Design the front caster wheel of a robotic mower. Its axle is 40 mm above the lawn, and it turns at up to 88 rpm. Take 77 N as the worst load, the whole mower on one caster.

Positions are along the axle from the wheel's middle plane; plus is the capped side.
- Two 608 bearings (8 × 22 × 7) lie from -12.5 to -5.5 and from 0.5 to 7.5, with a spacer between their inner rings.
- The rod enters from the minus side, with a 12 mm long cross pin at -13.5. Its arm stands at -26.5.
- An M8 nut covers 7.5 to 16.7.
- A separate cap closes the plus side from 12 outward. Its 72.8 mm spigot reaches in to 10. It rests at -4 on three places at radius 25 (90, 210 and 330 degrees), for 2.9 mm thread-forming screws.

It must swivel without tearing the turf. Wet grass, grit and sun. 40,000 a year.

Sun calls for ASA, and the volume for moulding. Grit wears ASA faster than nylon, but the wheel rolls under a light load and its tread is 3.7 mm thick at the crown. The wheel is a dish open toward the cap, so two mould halves form it, parted at the crown.

The tread is 80 mm across, crowned by 1 mm at 12 mm from the middle, and its free shoulder is rounded. The wheel therefore turns on a narrow patch. The only edge on its free side is a 0.4 mm step at -12, 1 mm back from the crown and too low to cut turf. Twenty grooves, 0.5 mm deep, cross the crown.

The bearing seats taper from 22.0 to 21.9 mm and grip the outer rings. A collar 6 mm long between them matches the spacer, so both bearings sit square without side load.

A 2.4 mm web on the minus side joins hub and tread. Six 1.8 mm ribs carry the load between them. Three bosses with 2.3 mm pilots end at -4 for the cap, midway between ribs. The web is coned inward round the rod, which leaves room for the cross pin.

The model, in CadQuery:

```python
"""Caster wheel."""

import math
import cadquery as cq

WALL, THIN, RIB = 3.0, 2.4, 1.8
FINE = 0.6
SMALL_BOSS = 6.0
SMALL_PILOT = 2.3
CASTER_R = 40.0
CASTER_W = 37.0
CASTER_SEAM = 12.0
CASTER_GROOVES = 20
CASTER_SCREW_R = 25.0
CASTER_BOSS_Z = -4.0
AXLE_BEARINGS = (-12.5, 0.5)  # 608 bearings


def peg(diameter, start, end, draft=FINE):
    """A round extrusion that has its diameter at start and narrows toward end."""
    height = abs(end - start)
    tip = diameter / 2 - height * math.tan(math.radians(draft))
    return cq.Solid.makeCone(diameter / 2, tip, height, cq.Vector(0, 0, start), cq.Vector(0, 0, end - start))


def around(shape, count, radius=0, start=0):
    """Copies of a shape, spread evenly about the z axis."""
    return cq.Workplane("XY").polarArray(radius, start, 360, count).eachpoint(lambda loc: shape.moved(loc), True)


def make_caster_wheel():
    """The axle is the z axis; the rod enters from -z."""
    half, (near, far) = CASTER_W / 2, AXLE_BEARINGS
    wheel = (
        cq.Workplane("XZ")
        .moveTo(CASTER_R - 1, CASTER_SEAM)
        .threePointArc((CASTER_R, 0), (CASTER_R - 1, -CASTER_SEAM))
        .lineTo(CASTER_R - 1.4, -CASTER_SEAM)
        .radiusArc((CASTER_R - 6.5, -half), 7.0573)
        .polyline([
            (18, -half), (11.8, near - 2), (11, near + 1.4), (10.95, near + 7), (9.9, near + 7), (9.5, 0), (9.7, far),
            (10.95, far), (11, far + 5.6), (11.5, far + 7), (13.4, far + 7), (13.7, near - 0.6), (19.2, -half + THIN),
            (CASTER_R - 7, -half + THIN), (CASTER_R - 4, -half + 6), (CASTER_R - 3.4, CASTER_SEAM),
        ], includeCurrent=True)
        .close()
        .revolve(360, (0, 0), (0, 1))
    )
    coves = (13.7, CASTER_R - 7, CASTER_R - 4)
    wheel = (
        wheel.edges("%CIRCLE")
        .filter(lambda e: any(abs(e.radius() - r) < 0.01 for r in coves))
        .fillet(WALL)
    )

    # tread grooves, widening from the middle toward both sides
    floor = CASTER_R - 0.5
    groove = (
        cq.Workplane("XY", origin=(0, 0, -CASTER_SEAM))
        .polyline([(floor, -0.7), (floor + 1.8, -2.6), (floor + 1.8, 2.6), (floor, 0.7)])
        .close()
        .offset2D(CASTER_SEAM * math.tan(math.radians(FINE)), "intersection")
        .extrude(CASTER_SEAM, taper=FINE)
        .mirror("XY", union=True)
    )
    wheel = wheel.cut(around(groove.val(), CASTER_GROOVES))

    # screw bosses
    boss = peg(SMALL_BOSS - 0.4, CASTER_BOSS_Z, -half + 1, -FINE)
    wheel = wheel.union(around(boss, 3, CASTER_SCREW_R, 90))

    # ribs
    inside = (
        cq.Workplane("XZ")
        .polyline([
            (12, 5), (12, near - 1), (19, -half + 1.5), (CASTER_R - 6.5, -half + 1.5), (CASTER_R - 3, -half + 6), (CASTER_R - 3, 5),
        ])
        .close()
        .revolve(360, (0, 0), (0, 1))
    )
    start, end = 12.6, CASTER_R - 2.6
    rib = (
        cq.Workplane("XY", origin=((start + end) / 2, 0, -half))
        .rect(end - start, RIB)
        .extrude(half + 4, taper=FINE)
        .intersect(inside)
    )
    wheel = wheel.union(around(rib.val(), 6))

    # screw holes
    pilot = peg(SMALL_PILOT, CASTER_BOSS_Z, -half + THIN)
    return wheel.cut(around(pilot, 3, CASTER_SCREW_R, 90))


result = make_caster_wheel()
```
